We need the upper half of a protective shell round a glass sphere, 173 mm outside, that works in the sea down to 1,000 m. Forty a year. The datum is the sphere's centre, which lies in the parting plane; bearings count from +x.

- Four rubber pads, 25 x 20 mm, sit on the glass at 37.5° elevation, bearings 52, 128, 232 and 308°. They need a 9.5 mm gap and press with up to 160 N each.
- Lower half: M6 bolts with 15 mm washers, radius 109.5 mm, bearings 69, 159, 249 and 339°.
- Carrier: M6 studs, same radius, bearings 45, 135, 225 and 315°, 100 N vertically on each.
- Connectors stick out at 30° elevation, bearings 0 and 180°. Their sleeves, up to 28 mm across, are turned by hand.
- A port at bearing 270°, elevation 33°, reaches 91 mm from the centre and must be shielded.

The crew must see the glass, and no air may stay trapped.

Clear polycarbonate sheet is thermoformed, then milled and drilled. The pads' gap fixes the inside radius at 96 mm; the wall is 4 mm throughout. A hemisphere has twice the area of the disc it is drawn from, so 4 mm sheet would thin to 2 mm on average. The sheet is therefore 12 mm thick, which leaves 6 mm on average. It is formed over a male mould that sets the inside; the outside and the flange are then turned down to 4 mm, and the dome is polished clear. The first dome must be gauged before it is turned: if any spot is under 4 mm, the sheet must be thicker.

Sealed, such a dome would bear 10.1 MPa × 100 / (2 × 4) = 126 MPa at depth, twice what polycarbonate stands. So it floods through 18 mm holes, two in front and two behind, and a fifth in the crown lets the last air out.

An 80 mm window over each connector leaves about 25 mm round the large sleeve for fingers. The dome stays whole over the port, about 5 mm clear of it.

The flange is 235 mm across because the washers reach out to radius 117 mm. Its root has a 2 mm radius outside and 6 mm inside, which keeps the thickness even. A stud's 100 N acts 7.7 mm from the root; over a 30 mm strip that is 10 MPa.

CAD program (FreeCAD, mm):

```python
"""Upper cover."""

import math
import FreeCAD as App
import Part
from FreeCAD import Vector

COVER_R = 100
COVER_WALL = 4  # one thickness for dome and flange
FLANGE_D, FLANGE_FILLET = 235, 2
BOLT_CIRCLE_R, FLANGE_HOLE_D = 109.5, 6.6
BOLT_BEARINGS = (249, 339, 69, 159)
MOUNT_BEARINGS = (45, 135, 225, 315)
FRONT, REAR, LEFT, RIGHT = 270, 90, 180, 0
FLOOD_D, FLOOD_ELEVATIONS = 18, (10.5, 50)
WINDOW_D, WINDOW_ELEVATION = 80, 31
PAD_THICK = 11
PAD_SEAT_R = COVER_R - COVER_WALL - PAD_THICK


def polar(radius, bearing):
    return radius * math.cos(math.radians(bearing)), radius * math.sin(math.radians(bearing))


def ray(bearing, elevation, radius=1):
    """A point on a ray from the centre of the sphere."""
    out, z = polar(radius, elevation)
    x, y = polar(out, bearing)
    return Vector(x, y, z)


def dome_section(depth):
    """The cover's skin at this depth below its outside, from the flange's rim to the top."""
    r, level, blend = COVER_R - depth, COVER_WALL - depth, FLANGE_FILLET + depth
    rise = math.degrees(math.asin((level + blend) / (r + blend)))
    centre = ray(0, rise, r + blend)
    rim = Vector(FLANGE_D / 2, 0, level)
    toe = Vector(centre.x, 0, level)
    foot = ray(0, rise, r)
    top = Vector(0, 0, r)
    return [
        Part.LineSegment(rim, toe).toShape(),
        Part.Arc(toe, centre + ray(0, 225 + rise / 2, blend), foot).toShape(),
        Part.Arc(foot, ray(0, (rise + 90) / 2, r), top).toShape(),
    ]


def dome_hole(diameter, bearing, elevation):
    """A cylinder along a ray, right through the dome's wall."""
    return Part.makeCylinder(diameter / 2, PAD_THICK + 2 * COVER_WALL,
                             ray(bearing, elevation, PAD_SEAT_R), ray(bearing, elevation))


crown = Part.LineSegment(Vector(0, 0, COVER_R), Vector(0, 0, COVER_R - COVER_WALL)).toShape()
rim = Part.LineSegment(Vector(FLANGE_D / 2, 0, 0), Vector(FLANGE_D / 2, 0, COVER_WALL)).toShape()
section = Part.Wire(dome_section(0) + [crown] + dome_section(COVER_WALL)[::-1] + [rim])
cover = Part.Face(section).revolve(Vector(0, 0, 0), Vector(0, 0, 1), 360)

# Bolt and mounting holes
holes = [Part.makeCylinder(FLANGE_HOLE_D / 2, COVER_WALL, Vector(*polar(BOLT_CIRCLE_R, b), 0))
         for b in BOLT_BEARINGS + MOUNT_BEARINGS]
holes += [dome_hole(FLOOD_D, b, e) for b in (FRONT, REAR) for e in FLOOD_ELEVATIONS]
holes.append(dome_hole(FLOOD_D, 0, 90))
holes += [dome_hole(WINDOW_D, b, WINDOW_ELEVATION) for b in (LEFT, RIGHT)]

result = cover.cut(holes).removeSplitter()
Part.show(result)
```
